- This panel closes a bathroom wall cabinet at the top and carries a lamp above and a switch box below.
- Datum: wall plane and cabinet centre line.
- Sides: inner faces at ±284 mm. At the panel's mid-thickness each has cam bolts 48 and 112 from the wall (15 mm cams, centred 34 from the side) and 8 mm dowels at 64 and 96, standing out 19.
- Back panel: 3 mm thick, 16 to 19 from the wall, rising 5.5 above this panel's underside.
- A 9 mm supply cable must pass down the wall behind it.
- Lamp post: centred 103 from the wall, held by two M4 screws from below at ±14. A lamp plug 7 across passes down between them.
- Switch box: two 3.5 mm screws from below, 12 deep: one 40 right of centre and 107 from the wall, one 256 right and 73 from the wall.
- Door bumpers land 139 from the wall.
- Loads: 460 N pull on a lamp screw, under a 12 mm washer; 54 N plug pull on the box.
- Steam; no edge bander. 10,000 a year.

The cable decides the rear edge: the panel starts 10 mm from the wall, so a 9 mm cable drops behind it. It ends at 139 for the bumpers, which makes it 568 x 129.

It is 16 mm MDF, sawn, bored, grooved and lacquered all round, as there is no way to band a raw edge. The box screws go 12 deep into pilots of 13, which leaves 3 mm of board above.

A groove 3.6 wide and 6 deep in the underside takes the back panel with 0.3 mm of play on each face and 0.5 above its edge. The cam bores are 12.5 deep and open upward, out of sight from inside, with 3.5 mm of board below them.

For the lamp there are two 4.5 mm through holes and a 10 mm one between them for the plug. Nearly 7 mm of board remains between the holes. A 460 N pull under the washer presses on the board with about 4.7 MPa.

The model, in CadQuery:

```python
"""Top."""

import cadquery as cq

HANDS = (-1, 1)  # left and right
WIDTH = 600
DEPTH = 140
BOARD = 16
EDGE_R = 1
SETBACK = 1  # of the cross panels from the sides' fronts and ends
INNER = WIDTH / 2 - BOARD
BACK_FACE = 19
BACK_T = 3
GROOVE_W = 3.6
GROOVE_DEPTH = 6
GROOVE_AT = BACK_FACE - BACK_T / 2
CABLE_WAY = 10
CAM_DEPTHS, DOWEL_DEPTHS = (48, 112), (64, 96)
CAM_D = 15
CAM_BORE = 12.5
CAM_IN = 34
BOLT_BORE = 8
DOWEL_D = 8
END_BORE = 20
PILOT, PILOT_DEPTH = 2.5, 13  # for 3.5 mm screws
POST_AT = 103
LAMP_HOLE = 4.5
LAMP_XS = (-14, 14)
PLUG_WAY = 10
BOX_X = 148
BOX_AT = 90
BOX_L = 200
EAR_L = 16
BOX_SCREW_Y = 17
EAR_X = (BOX_L + EAR_L) / 2
BOX_SCREWS = [(s * EAR_X, -s * BOX_SCREW_Y) for s in HANDS]
CAM_PLACES = [(s * (INNER - CAM_IN), -d) for s in HANDS for d in CAM_DEPTHS]
END_HOLES = [(BOLT_BORE, CAM_IN, CAM_DEPTHS), (DOWEL_D, END_BORE, DOWEL_DEPTHS)]

# The cam face lies on z = 0.
top = (
    cq.Workplane("XY", origin=(0, SETBACK - DEPTH, -BOARD))
    .box(2 * INNER, DEPTH - SETBACK - CABLE_WAY, BOARD, centered=(True, False, False))
    .edges("|X and <Y")
    .fillet(EDGE_R)
)

groove = cq.Workplane("XY", origin=(0, -GROOVE_AT, -BOARD)).box(
    2 * INNER, GROOVE_W, GROOVE_DEPTH, centered=(True, True, False)
)
top = top.cut(groove)

# cam bores
top = top.copyWorkplane(cq.Workplane("XY")).pushPoints(CAM_PLACES).hole(CAM_D, CAM_BORE)

for s in HANDS:
    end = cq.Workplane("YZ", origin=(s * INNER, 0, -BOARD / 2))
    for d, depth, places in END_HOLES:
        top = (
            top.copyWorkplane(end)
            .pushPoints([(-y, 0) for y in places])
            .circle(d / 2)
            .cutBlind(-s * depth)
        )

# lamp screw holes and lead hole
top = (
    top.copyWorkplane(cq.Workplane("XY"))
    .pushPoints([(x, -POST_AT) for x in LAMP_XS])
    .hole(LAMP_HOLE)
    .copyWorkplane(cq.Workplane("XY"))
    .pushPoints([(0, -POST_AT)])
    .hole(PLUG_WAY)
)

# switch box pilots, from below
top = (
    top.copyWorkplane(cq.Workplane("XY", origin=(0, 0, -BOARD)))
    .pushPoints([(BOX_X + x, -BOX_AT - y) for x, y in BOX_SCREWS])
    .circle(PILOT / 2)
    .cutBlind(PILOT_DEPTH)
)

result = top
```
